- Clamps a brake disc on a lathe spindle's tail and carries the chuck's hydraulic cylinder.
- Datum: the disc's rear face.
- Spindle: a ground 78 seat up to 7 behind the datum, then a left-hand M76 x 1.5 thread from 10 to 22.5.
- Cylinder adapter: 80 spigot, up to 4 long, six M6 screws on 92. It must run true to the spindle.
- A floating caliper reaches round one side of the flange with a 107 throat. Open, it ends 26 behind the datum; to clamp, it moves 0.5 toward the tail, and up to 1 more as its front pad wears. The adapter must pass it.
- 4,500 rpm. Forward running is clockwise seen from the tail; the cylinder's drag acts against it.
- 400 a year.

The cylinder must run true, and a thread can't centre it. So the flange has a 78 register ahead of its thread, and register and recess are ground in one holding. Small run-out grooves let the wheel finish each one.

With the left-hand thread, the cylinder's drag tightens the flange in forward running. For reverse, three M6 lock screws press on the thread. They sit midway between the adapter's M6 holes, because the two sets would otherwise meet inside the metal.

It is turned from C45. The outside is 104, which leaves 1.5 to the caliper, and the length is 28, so the adapter's face stands 2 beyond the open caliper. With the brake on, 1.5 is left on new pads, and 0.5 once the front pad has worn by 1. The 80 recess is 4 deep.

The part in CadQuery (millimetres):

```python
"""Tail flange. Centred on the spindle's ground seat; clamps disc and encoder wheel, and centres the chuck cylinder's adapter in its recess.

The part is built with z = 0 at the disc's rear face and z pointing away from the disc.
Stations (_X) count along the axis from the headstock's front wall; the disc's rear face is at 391.
"""

import cadquery as cq

RING_EDGE = 0.4
PITCH = {4: 0.7, 5: 0.8, 6: 1, 8: 1.25, 10: 1.5, 12: 1.75}
BORE = 67
TAIL_D = 78
TAIL_X = 419
TAIL_THREAD = 76
GRINDING_RELIEF = (0.3, 2.5)
DISC_X = 387
DISC_T = 4
TAIL_FLANGE_X, TAIL_FLANGE_D, REGISTER_END_X = DISC_X + DISC_T, 104, 401
CYLINDER_RECESS_D, CYLINDER_RECESS_X, CYLINDER_HOLES, CYLINDER_THREAD_L = 80, TAIL_X - 4, (92, 6, 0), 11
RUN_OUT_W = 1  # of the grooves that the grinding wheel runs into, behind register and recess
FLANGE_RUN_OUTS = ((TAIL_D, REGISTER_END_X - RUN_OUT_W / 2), (CYLINDER_RECESS_D, CYLINDER_RECESS_X + RUN_OUT_W / 2))
TAIL_LOCKS = (30, 150, 270)
TAIL_LOCK_X = 407
LOCK_THREAD = 6


def section(zero, *corners):
    """Half section of a round piece, from corners given as (diameter, station)."""
    return cq.Workplane("XZ").polyline([(d / 2, x - zero) for d, x in corners]).close()


def tapped(d, depth, pitch=None):
    """A blind thread below z = 0; the core hole runs three pitches further."""
    pitch = pitch or PITCH[d]
    core, end = round(d - pitch, 1), depth + 3 * pitch
    return section(
        0, (0, 0), (d, 0), (d, -depth), (core, -depth), (core, -end), (0, -end - 0.3 * core)
    ).revolve(360, (0, 0), (0, 1))


zero, length = TAIL_FLANGE_X, TAIL_X - TAIL_FLANGE_X
flange = (
    section(
        zero, (TAIL_D, zero), (TAIL_FLANGE_D, zero), (TAIL_FLANGE_D, TAIL_X), (CYLINDER_RECESS_D, TAIL_X), (CYLINDER_RECESS_D, CYLINDER_RECESS_X),
        (TAIL_THREAD, CYLINDER_RECESS_X), (TAIL_THREAD, REGISTER_END_X), (TAIL_D, REGISTER_END_X))
    .revolve(360, (0, 0), (0, 1))
    .faces("<Z or >Z").edges().chamfer(RING_EDGE)
)

for d, x in FLANGE_RUN_OUTS:
    flange = flange.cut(
        cq.Workplane("XY", origin=(0, 0, x - zero - RUN_OUT_W / 2))
        .circle(d / 2 + GRINDING_RELIEF[0])
        .extrude(RUN_OUT_W)
    )

circle, count, first = CYLINDER_HOLES
thread = tapped(6, CYLINDER_THREAD_L).val()
flange = flange.cut(
    cq.Workplane("XY", origin=(0, 0, length))
    .polarArray(circle / 2, first, 360, count)
    .eachpoint(lambda place: thread.moved(place), useLocalCoordinates=True)
)

lock = (
    cq.Workplane("YZ", origin=(BORE / 2, 0, TAIL_LOCK_X - zero))
    .circle(LOCK_THREAD / 2)
    .extrude((TAIL_FLANGE_D - BORE) / 2)
)
for angle in TAIL_LOCKS:
    flange = flange.cut(lock.rotate((0, 0, 0), (0, 0, 1), angle))

result = flange
```
